This upright wall inside a robot hand's drive box carries eight tendon drives and a circuit board. Sizes are in mm: y from its centre line, z from the hand's base.
- Lids at z 10 and 224, with M3 threads at y ±24, z 14 and 220.
- Six small drives at y -24, 0, 24 and z 94, 144: 21 wide, from 11 below to 24.5 above their axis, plus 4 for a plug.
- Two large drives at y ±13.5, z 37: 26 wide, from 11 below to 35 above, with plugs 6 out at the sides.
- Each drive comes out sideways, stands on the wall, and is held by one M3, 16 below its axis.
- Sheaths cross inward above z 180, out to y ±34.
- Board: M3 at y ±37.5, z 128 and 178. Cover posts: y ±35, z 19 and 215.
- Half of the box's 8 N m bending; tendon forces close inside each drive.
- Width up to 86; 100 a year.

Tendon forces stay inside the drives, so this wall mainly holds positions, and a flat laser-cut sheet does that without tooling. I use 1.9 mm 5052, 84 mm wide and 213 mm high, which leaves 0.5 mm to each lid.

Every small drive has its own 21.8 x 40 mm window. At a 24 mm pitch that leaves webs of 2.2 mm between neighbours, enough to separate them. The two large drives share a window of 66 x 46.5 mm, because their plugs stick out sideways. The bands under the windows are 10 to 15 mm high and take the clinch nuts in 4.2 mm holes; the cover posts use the same hole.

The bending runs through the outer rims. At their narrowest they are 7 mm wide and about 77 mm apart: 4 N m gives 52 N in each, or 4 MPa. A 70 x 31 mm window at the top lets the sheaths through, with 5 mm corners.

The part in CadQuery (millimetres):

```python
"""Right motor frame, drawn lying flat: X is y across the wall, Y is z up from the hand's base, and the thickness runs outward from the inner face."""

import cadquery as cq

BOX_H = 227
BASE_Z = 7                                            # underside of the lower lid
BOX_MID = (BASE_Z + BOX_H) / 2
FRAME_T = 1.9
LID_T = 3
POST_Y = 35
POST_Z = 19
FRAME_Y = 42
LAND_SCREW = 7
LAND_SCREW_Y = 24
LAND_SCREW_Z = (BASE_Z + LAND_SCREW, BOX_H - LAND_SCREW)
FRAME_WINDOW = (70, 31, 194.5)                        # width, height and level of the sheaths' way
ROWS, LANES, WRIST_LANES = (144, 94, 37), (-24, 0, 24), (-13.5, 13.5)                   # servo outputs, in z and y
FOOT_UNDER = -11
FOOT_SCREW = -16
DRIVE_WINDOWS = {"Digit": (21.8, 40), "Wrist": (66, 46.5)}                              # the two wrist drives share theirs
STANDOFF_Y = 37.5
STANDOFF_RISE = 34
BOARD_SPAN = {"Power board": 100, "Controller board": 50}                               # between a board's standoffs
SIDES = (-1, 1)


def drive_slots(side):
    """Kind, y and z of the drives in the left or right frame, row by row from the top."""
    return [(kind, y, z) for z in ROWS for kind in ["Wrist" if side > 0 and z == ROWS[-1] else "Digit"] for y in (WRIST_LANES if kind == "Wrist" else LANES)]


BOARD_Z = {name: ROWS[0] + STANDOFF_RISE - span / 2 for name, span in BOARD_SPAN.items()}
BANK_BOARD = dict(zip(SIDES, BOARD_SPAN))
COVER_HOLES = [(s * POST_Y, z) for s in SIDES for z in (POST_Z, 2 * BOX_MID - POST_Z)]
CLINCH_HOLE = 4.2


def board_holes(name):
    return [(s * STANDOFF_Y, t * BOARD_SPAN[name] / 2) for s in SIDES for t in SIDES]


def rounded_plates(width, height, radius, centres):
    return (
        cq.Workplane("XY")
        .pushPoints(centres)
        .rect(width, height)
        .extrude(FRAME_T)
        .edges("|Z")
        .fillet(radius)
    )


side = 1

board = BANK_BOARD[side]
frame = rounded_plates(2 * FRAME_Y, BOX_H - BASE_Z - 2 * LID_T - 1, 2, [(0, BOX_MID)])
frame = frame.cut(rounded_plates(*FRAME_WINDOW[:2], 5, [(0, FRAME_WINDOW[2])]))

for kind, (width, height) in DRIVE_WINDOWS.items():
    centres = {
        (y * (kind == "Digit"), z + FOOT_UNDER - 0.1 + height / 2)
        for slot, y, z in drive_slots(side)
        if slot == kind
    }
    frame = frame.cut(rounded_plates(width, height, 1.5, sorted(centres)))

clinch_holes = [(y, z + FOOT_SCREW) for _, y, z in drive_slots(side)] + COVER_HOLES
screw_holes = [(s * LAND_SCREW_Y, z) for s in SIDES for z in LAND_SCREW_Z] + [(u, BOARD_Z[board] + v) for u, v in board_holes(board)]

result = (
    frame
    .faces(">Z").workplane(origin=(0, 0, 0))
    .pushPoints(clinch_holes)
    .hole(CLINCH_HOLE)
    .faces(">Z").workplane(origin=(0, 0, 0))
    .pushPoints(screw_holes)
    .hole(2 * 1.7)
)
```
